- Grips one cut end of a toothed drive belt against a flat clamp block on a moving carriage.
- Belt: HTD 5M, 25 mm wide, 5 mm pitch, teeth 2.1 mm high on a back 1.7 mm thick. The teeth face away from the block.
- The block's face is 56 mm long in the belt's direction. It extends 23 mm to one side of the belt's centre line and further to the other.
- A fixed beam passes 9.5 mm from that face, and the jaw must run clear of it.
- On the block's longer side, switches 7.4 mm high on the beam and a steel flag under the block both start 22 mm from the belt's centre line. The jaw must clear them too.
- Pull: the belt brakes the carriage with up to 1,400 N, either way. The taut end carries that and the tension left in the slack end.
- Fitters must be able to open it to re-tension the belt.
- Six go into each machine, 180 a year.

Friction alone is unreliable on a dusty belt, so the teeth carry the pull. Eleven fit in the 56 mm length, which leaves 1,400/11 = 127 N on each, and an eleventh of the slack end's tension on top.

The jaw is 56 by 42 by 8 mm and clears the beam by 1.5 mm, and the switches and the flag by 1 mm. A bed 26 mm wide and 1.4 mm deep takes the belt's 1.7 mm back, so closing the jaw squeezes it by 0.3 mm. Grooves at 5 mm pitch, 3.8 mm below the top face, take the teeth. They are 3.175 mm wide, one pass of a standard cutter.

Four M4 screws come through the block into threads in the jaw, so it opens from the accessible side. They sit 17 mm off the centre line, beyond the groove ends, and lengthwise midway between two grooves. They are 20 mm long with 11.5 mm in the block, so their ends stand 0.5 mm out of the jaw and clear the beam by 1 mm. With the screws out, the jaw drops only 1.5 mm onto the beam, less than the 2.1 mm teeth, so it is slid out endwise with the belt, which then lifts off. It is milled from 6061 flat bar and left bare.

The part in build123d (millimetres):

```python
"""Belt jaw. x runs along the belt, y across it from its centre line; z = 0 faces the beam, and the top, z = 8, meets the clamp block."""

from build123d import *

X, Y, Z = Vector(1, 0, 0), Vector(0, 1, 0), Vector(0, 0, 1)
FLIP = Rot(180, 0, 0)


def spot(x, y, z, up=Z, along=None):
    """A place with its z axis along up and its x axis along along."""
    return Location(Plane((x, y, z), x_dir=along if along is not None else Y if abs(up.X) > 0.9 else X, z_dir=up))


def grid(xs, ys, z=0.0):
    return [Pos(x, y, z) for x in xs for y in ys]


def on(place, places, lift=0.0):
    """A pattern as it lies on a placed piece, each place lifted along its own axis."""
    return [place * p * Pos(0, 0, lift) for p in places]


def under(places):
    return [p * FLIP for p in places]


PITCH = {3: 0.5, 4: 0.7, 5: 0.8, 6: 1.0, 8: 1.25, 10: 1.5, 12: 1.75}
CORE = {3: 2.5, 4: 3.3, 5: 4.2, 6: 5.0, 8: 6.8, 10: 8.5, 12: 10.2}
PLATE_CORNER = 3
BELT_PITCH = 5
BELT_WIDTH = 25
BELT_BACK = 1.7
BELT_TOOTH = 2.1
CLAMP_HALF = 28
JAW_HALF = 21
JAW_HEIGHT = 8
JAW_BOLTS = grid((-4.5 * BELT_PITCH, 4.5 * BELT_PITCH), (-17, 17))


def block(x0, x1, y0, y1, z0, z1, mode=Mode.ADD):
    with Locations((x0, y0, z0)):
        Box(x1 - x0, y1 - y0, z1 - z0, align=Align.MIN, mode=mode)


def disc(d, z0, z1, *places, mode=Mode.ADD):
    with Locations(*on(Pos(), places or [Pos()], z0)):
        Cylinder(d / 2, z1 - z0, align=(Align.CENTER, Align.CENTER, Align.MIN), mode=mode)


def bore(d, z0, z1, *places):
    disc(d, z0, z1, *places, mode=Mode.SUBTRACT)


def tap(places, m, depth, blind=False):
    bore(m, -depth, 0, *places)
    if blind:
        bore(CORE[m], -depth - 3 * PITCH[m], 0, *places)


def slots(places, width, travel, thickness):
    """Slots along each place's x axis, in a piece that lies on the places."""
    with BuildSketch(*[Plane(place) for place in places]) as sketch:
        SlotCenterToCenter(travel, width)
    extrude(sketch.sketch, thickness, mode=Mode.SUBTRACT)


def outline(points, plane=Plane.XY, radius=0.0):
    with BuildSketch(plane) as sketch:
        with BuildLine():
            Polyline(*points, close=True)
        make_face()
        if radius:
            fillet(sketch.vertices(), radius)
    return sketch.sketch


def plate(x0, x1, y0, y1, thickness, radius=PLATE_CORNER):
    extrude(outline([(x0, y0), (x1, y0), (x1, y1), (x0, y1)], radius=radius), thickness, dir=Z)


JAW_BED, JAW_BED_DEPTH = BELT_WIDTH + 1, BELT_BACK - 0.3  # closed, it squeezes the belt's back
JAW_GROOVES, JAW_GROOVE, JAW_GROOVE_DEPTH = [BELT_PITCH * k for k in range(-5, 6)], 3.175, BELT_BACK + BELT_TOOTH

with BuildPart() as p:
    plate(-CLAMP_HALF, CLAMP_HALF, -JAW_HALF, JAW_HALF, JAW_HEIGHT, 2)
    block(-CLAMP_HALF, CLAMP_HALF, -JAW_BED / 2, JAW_BED / 2, JAW_HEIGHT - JAW_BED_DEPTH, JAW_HEIGHT, Mode.SUBTRACT)
    slots([spot(x, 0, JAW_HEIGHT - JAW_GROOVE_DEPTH, along=Y) for x in JAW_GROOVES], JAW_GROOVE, BELT_WIDTH, JAW_GROOVE_DEPTH)
    tap(under(JAW_BOLTS), 4, JAW_HEIGHT)

result = p.part
```
